Eight power transistors stand in one row on a motor driver board and must be kept cool in a closed robot chassis without a fan: by estimate they give off 10 W for 8 s in a hard turn and about 1 W lasting. With the row's middle on the board's top face as datum, the row is 56.7 mm long and 5.9 mm wide, the transistors are 1 mm high under a soft 59 x 8 mm thermal pad that works at 0.8 mm thickness, and the board has a 3.2 mm hole 33.5 mm to each side, for M3 screws from below. Sockets begin 13 mm from the row's centre line, wires pass 35 mm above the board, and 60 boards are built a year.

The short burst matters most, so mass counts before fins. A block of 74 x 18 x 15 mm with its slots cut weighs about 33 g, and 80 J warm it by 80 / (33 x 0.9) = 2.7 K. For the lasting watt its surface of some 6,800 mm² gives a rise of about 15 K in still air, to be tested.

At this number I mill it from 6061-T6 bar; a special extrusion would not pay. Eleven slots, 3.2 mm wide and 9 mm deep, suit one 1/8 inch cutter and leave a 4.2 mm base to spread the heat.

Two feet, 7 mm wide, stand on the board and leave a 1.8 mm gap. That is the transistors plus the squeezed pad, so tightening the screws cannot crush them. The feet stand 60 mm apart, just clear of the pad. Each has a blind M3 thread 6 mm deep.

The part in build123d (millimetres):

```python
"""Heat sink. Stands on two feet and bridges the eight power transistors."""

from build123d import *

FET_H = 1
SINK_L, SINK_W, SINK_H, SINK_SCREW_X = 74, 18, 15, 33.5
SINK_FOOT, SINK_GAP, SINK_THREAD_L, SINK_DRILL_L = 7, FET_H + 0.8, 6, 8
FIN_SLOTS, FIN_PITCH, FIN_SLOT_W, FIN_H = 11, 5.4, 3.175, 9
LOW = (Align.CENTER, Align.CENTER, Align.MIN)
SIDES = (-1, 1)

with BuildPart() as sink:
    Box(SINK_L, SINK_W, SINK_H, align=LOW)
    Box(SINK_L - 2 * SINK_FOOT, SINK_W, SINK_GAP, align=LOW, mode=Mode.SUBTRACT)
    with BuildSketch(Plane.XY.offset(SINK_H)):
        with GridLocations(FIN_PITCH, 0, FIN_SLOTS, 1):
            Rectangle(FIN_SLOT_W, SINK_W)
    extrude(amount=-FIN_H, mode=Mode.SUBTRACT)
    with Locations(*[(s * SINK_SCREW_X, 0) for s in SIDES]):
        Cylinder(1.5, SINK_THREAD_L, align=LOW, mode=Mode.SUBTRACT)  # tapped M3
        Cylinder(1.25, SINK_DRILL_L, align=LOW, mode=Mode.SUBTRACT)

result = sink.part
```
